Something must reopen a pair of hand shears after each cut. It sits between the two handles, which swing 56.5 degrees about a pivot.

Positions are from the pivot, along and to each side of the midline between the handles:

- Each cheek has a blind slot, 5 mm long in the plane of swing and 2.3 mm across it. The seat points are 14.8 along and 17 out when open, 21.1 along and 8 out when shut. One lies 1.6 mm above the joint plane, the other 1.6 mm below.
- Shut, the grips are about 20 mm apart between 65 and 95 mm from the pivot, and 15 mm wide.
- Opening moment about the pivot: over 100 N mm everywhere, to beat the rub of the edges; at most 800 N mm.
- 100,000 cuts, outdoors, oiled.
- It must come out by hand, without tools.
- Yearly need: 30,000.

The seats close from 34 to 16 mm apart while they tilt, which suits a V of spring-steel wire with a coil at its root. It is formed on a wire machine and blackened.

The coil hangs free, 62.5 mm from the pivot when open. It is 12 mm outside, so it fits between the shut grips. The legs are about 47 mm long, and their tips are hooked outward into the slots. Each leg slopes 2.6 degrees toward its slot, so the coil lies level.

Wire of 2 mm with 3.39 turns gives about 20 N mm per degree. Wound 20 degrees open and 41 shut, it opens the jaws with about 120 and 345 N mm. Wire of 1.8 mm would give about 80 when open, too little.

The model shows the free spring, its legs 40.5 degrees apart. The open shears hold them 20 degrees closer, 20.5 degrees apart. Wire formed to that closer shape would give no moment when open, where over 100 N mm is needed.

Shut, the inside of the coil sees about 1,330 MPa. One turn less would raise that by over a quarter. Fatigue life is still to be tested.

Pinching the legs frees the tips.

The model, in FreeCAD:

```python
"""Wire spring, free; fitted with the jaws open, its legs stand 20 degrees closer."""

from math import asin, atan2, cos, degrees, radians, sin, sqrt
import FreeCAD as App
import Part
from FreeCAD import Vector

STROKE = 56.5  # from the open stop to the closed stop
SEAT_AT, SEAT_ANGLE = Vector(19.4, 7.8, 1.7), -55  # the middle of its floor, and the way that it opens
WIRE = 2
COIL_R, COIL_RISE, COIL_AT = 5, 7.7, 62.5
COIL_TURNS = 3
TIP_L, TIP_BEND, TIP_R = 2, 65, 2.5  # the tips are hooked outward into their seats
TIP_IN_SEAT = Vector(0.8, 1.5, -0.1)  # from the middle of the floor
SPRING_PRELOAD = 20  # degrees that the open shears hold the legs together


def turned(point, angle, axis=Vector(0, 0, 1)):
    return App.Rotation(axis, angle).multVec(point)


def polar(r, angle, origin=Vector(0, 0, 0)):
    return origin + Vector(r * cos(radians(angle)), r * sin(radians(angle)), 0)


SPRING_TIP = turned(SEAT_AT + turned(TIP_IN_SEAT, SEAT_ANGLE), STROKE / 2)
KINK_ALONG = TIP_R * sin(radians(TIP_BEND)) + TIP_L * cos(radians(TIP_BEND))
KINK_OUT = COIL_R + TIP_R * (1 - cos(radians(TIP_BEND))) + TIP_L * sin(radians(TIP_BEND))
REACH = Vector(COIL_AT - SPRING_TIP.x, SPRING_TIP.y, 0)
LEG_L = sqrt(REACH.Length**2 - KINK_OUT**2) - KINK_ALONG
LEG_SPREAD = degrees(atan2(REACH.y, REACH.x) - asin(KINK_OUT / REACH.Length)) + SPRING_PRELOAD / 2  # of each leg, free
LEG_SET = degrees(asin((COIL_RISE / 2 - SPRING_TIP.z) / (LEG_L + KINK_ALONG)))  # each leg slopes from its end of the coil to its slot
COIL_WRAP = 360 * COIL_TURNS + 180 - 2 * LEG_SPREAD


def on_leg(side, x, y):
    return turned(turned(Vector(x, y, 0), -side * LEG_SET, Vector(0, 1, 0)), 180 + side * LEG_SPREAD)


def leg_points(root, side):
    """The knee, the kink and the tip of a leg."""
    knee = root + on_leg(side, LEG_L, 0)
    tip = knee + on_leg(side, KINK_ALONG, side * (KINK_OUT - COIL_R))
    hook = polar(TIP_L, side * TIP_BEND)
    kink = tip - on_leg(side, hook.x, hook.y)
    return knee, kink, tip


def bend_middle(knee, side):
    """The point halfway round the bend from the knee to the kink."""
    half = radians(TIP_BEND / 2)
    return knee + on_leg(side, TIP_R * sin(half), side * TIP_R * (1 - cos(half)))


def smooth_curve(points, start, end):
    """A cubic spline through evenly spaced points, with unit tangents at its start and end."""
    step = (points[1] - points[0]).Length
    last = len(points) - 1
    knots = [k * step for k in range(last + 1)]
    poles = [points[0], points[0] + start * (step / 3)] + points[1:-1] + [points[-1] - end * (step / 3), points[-1]]
    curve = Part.BSplineCurve()
    curve.buildFromPolesMultsKnots(poles, [4] + [1] * (last - 1) + [4], knots, False, 3)
    for _ in range(40):  # each round pulls the curve closer to the points
        for k in range(1, last):
            curve.setPole(k + 2, curve.getPole(k + 2) + points[k] - curve.value(knots[k]))
    return curve


# The wire, about the coil's middle: the legs point to -x, the first one from the foot of the coil.
shares = [k / 90 for k in range(91)]
coil = [polar(COIL_R, LEG_SPREAD - 90 + s * COIL_WRAP, Vector(0, 0, (s - 0.5) * COIL_RISE)) for s in shares]
knee_1, kink_1, tip_1 = leg_points(coil[0], 1)
knee_2, kink_2, tip_2 = leg_points(coil[-1], -1)

path = Part.Wire([
    Part.LineSegment(tip_1, kink_1).toShape(),
    Part.Arc(kink_1, bend_middle(knee_1, 1), knee_1).toShape(),
    Part.LineSegment(knee_1, coil[0]).toShape(),
    smooth_curve(coil, on_leg(1, -1, 0), on_leg(-1, 1, 0)).toShape(),
    Part.LineSegment(coil[-1], knee_2).toShape(),
    Part.Arc(knee_2, bend_middle(knee_2, -1), kink_2).toShape(),
    Part.LineSegment(kink_2, tip_2).toShape(),
])

profile = Part.Wire([Part.Circle(tip_1, kink_1 - tip_1, WIRE / 2).toShape()])
result = path.makePipeShell([profile], True, True)
Part.show(result)
```
